Sixteen keys and a small display on a mower's console must work in the rain, with the circuit board right beneath. Datum is the board's top, under the display's centre. The display lies on the board, 60 × 20 × 2.7 mm. Switches, 2.5 mm high, stand at x = ±5.25, ±15.75, ±26.25 and ±36.75, y = 19 and 30. The console's deck is 4 mm thick with its underside at z = 3.5; it has a 7.8 mm hole over each switch and a window of about 52 × 14 mm over the display. Bosses 6 mm across come down at (±41, −24), (±14, −20), (±38, 3), (±14, 44) and (±41, 44). Fingers press the keys, and no key may press its switch at rest. The mower sells 20,000 a year.

Separate keys, display seal and deck seal would be eighteen pieces to place. One silicone mat, pressed in a single tool, does it all and fills the 3.5 mm between board and deck.

Each key is 7.2 mm across at its top and stands 1.5 mm above the deck, with at least 0.2 mm of air round it in its hole. It hangs on its own 0.6 mm diaphragm over a 9.2 mm hollow, so pressing one key doesn't pull its neighbour. A 3 mm nub under the key ends 0.3 mm above the switch, which keeps the switch free at rest.

Round the keys runs a bead 0.6 mm high that the deck squeezes; it keeps out water that enters by the holes. A second bead, 0.3 mm high, presses a 0.8 mm lip onto the display's edge.

CAD program (build123d, mm):

```python
"""Keypad. A silicone mat between panel board and deck; one bead seals round the keys, the other presses a lip onto the display.
Each key stands on a diaphragm of its own, clear of its switch. z = 0 is the board's top; the display's centre is at x = 0, y = 124."""

import math
from build123d import *

BOARD = 1.6
TUB_WALL = 4
PANEL_AT = (0, 119, 197.9)
DECK_Z = 207
KEYS, KEY_D = [(10.5 * (k - 3.5), y) for y in (143, 154) for k in range(8)], 7.4
TACT_HIGH, KEY_PLAY, KEY_WEB = 2.5, 0.3, 0.6
DISPLAY_Y, DISPLAY_SIZE, DISPLAY_WINDOW = 124, (60, 20, 2.7), (52, 14)
UP = Vector(0, 0, 1)


def slope(degrees):
    return math.tan(math.radians(degrees))


def peg(tip, d, length, way=UP, draft=1.0):
    """A round post, or the core pin of a hole: d at its tip, and wider by the draft along the way to its root."""
    place = Plane(tip, z_dir=way)
    return Solid.make_cone(d / 2, d / 2 + length * slope(draft), length, place) if draft else Solid.make_cylinder(d / 2, length, place)


def prism(plan, z0, z1, draft=1.0):
    """The plan, which holds at z0, drawn to z1 and narrowing by the draft."""
    face = plan.face().moved(Pos(0, 0, z0))
    with BuildPart() as body:
        extrude(face if face.normal_at().Z * (z1 - z0) > 0 else -face, abs(z1 - z0), taper=draft)
    return body.part.solid()


def rounded(centre, wide, long, radius=0):
    with BuildSketch() as plan:
        with Locations(centre[:2]):
            RectangleRounded(wide, long, radius) if radius else Rectangle(wide, long)
    return plan.sketch


def block(centre, wide, long, z0, z1, radius=0, draft=1.0):
    return prism(rounded(centre, wide, long, radius), z0, z1, draft)


high, middle = DECK_Z - TUB_WALL - PANEL_AT[2] - BOARD, (KEYS[0][1] + KEYS[-1][1]) / 2
wide, long, thick = DISPLAY_SIZE
with BuildPart() as mat:
    add([block((0, middle), 90, 25, 0, high, 3), block((0, DISPLAY_Y + 1), wide + 6, long + 8, 0, high, 3)])
    for centre, across_x, along_y, proud in (((0, middle), 88.4, 23.4, 0.6), ((0, DISPLAY_Y), wide - 2.4, long - 1.4, 0.3)):
        add(block(centre, across_x, along_y, high, high + proud, 2.6) - block(centre, across_x - 1.6, along_y - 1.6, high + proud, high, 1.8))
    add([*[peg((x, y, high - KEY_WEB), KEY_D + 1.8, high - KEY_WEB, -UP) for x, y in KEYS], block((0, DISPLAY_Y), wide + 0.4, long + 0.4, 0, thick), block((0, DISPLAY_Y), *DISPLAY_WINDOW, thick, high, 2)], mode=Mode.SUBTRACT)
    add([peg((x, y, high + TUB_WALL + 1.5), KEY_D - 0.2, TUB_WALL + 1.5, -UP) for x, y in KEYS])
    add([peg((x, y, TACT_HIGH + KEY_PLAY), 3, 0.5) for x, y in KEYS])

result = mat.part
```
